Everything a small backhoe digs with hangs on one upright pin between two lugs of its frame.

- Lugs: bores of 30.25 mm, each 16 mm long. The lower one starts at the datum, the upper one 303 mm above it.
- Between them the arm's bracket turns on two bronze bushes with 30 mm bores, from 16 to 56 mm and from 261 to 301 mm.
- Each bush presses on the pin with 39 kN, in opposite directions, when the bucket is overloaded.
- The bracket swings 60 degrees each way, all day, in grease that will pick up grit.
- The pin must be secured against moving up or down, and still come out for new bushes. Both of its ends can be reached.
- 1,000 a year.

The bushes should wear, not the pin, so its surface has to be hard and smooth. I choose 42CrMo4, turned, hardened and ground to 29.95 mm. That runs with 0.05 mm of play in the bronze and drops easily through the lugs.

The lugs carry 32 kN each, and the bending moment peaks inside the bushes at about 760 N m. On a 30 mm section that is 762,000 / 2,640 = 289 MPa. Mild steel with a yield of 235 would bend, while this one has plenty left.

It is 319 mm long, flush with the outer faces of both lugs. Each end has an M12 thread 28 mm deep, for a bolt and a wide washer that overlaps the lug. The pin then needs no head and is driven out upward. Downward it would meet the ground, 279 mm below the lower lug, with 40 mm still inside, unless the frame is raised. A cross hole would have needed a longer pin. Chamfers of 1.5 mm lead it into the bushes.

The model, in FreeCAD:

```python
"""Swing pin."""

import FreeCAD as App
import Part
from FreeCAD import Vector

SOCKET = (50, 50, 4)
SAG = 1
HINGE = 30
HINGE_BUSH = (50, 16)
WHEEL_Z = 255
FRONT_SOCKET_Z = WHEEL_Z - SAG
LOWER_LUG_Z = FRONT_SOCKET_Z + SOCKET[1] / 2
UPPER_LUG_Z = 582
SWING_PLAY = 0.05  # of the ground pin in the bronze bushes
SWING_PIN_L, SWING_TAP, SWING_CORE = UPPER_LUG_Z + HINGE_BUSH[1] - LOWER_LUG_Z, 28, 34


def tapped(d, core, thread, depth):
    """A blind tapped hole, with the core hole and its point beyond the thread."""
    return Part.makeCylinder(d / 2, thread).multiFuse([
        Part.makeCylinder(core / 2, depth - thread, Vector(0, 0, thread)),
        Part.makeCone(core / 2, 0, 0.3 * core, Vector(0, 0, depth)),
    ])


hole = tapped(12, 10.2, SWING_TAP, SWING_CORE)

pin = Part.makeCylinder((HINGE - SWING_PLAY) / 2, SWING_PIN_L)
pin = pin.makeChamfer(1.5, [e for e in pin.Edges if isinstance(e.Curve, Part.Circle)])
pin = pin.cut(hole)
pin = pin.cut(hole.rotated(Vector(0, 0, 0), Vector(1, 0, 0), 180).translated(Vector(0, 0, SWING_PIN_L)))

result = pin
Part.show(result)
```
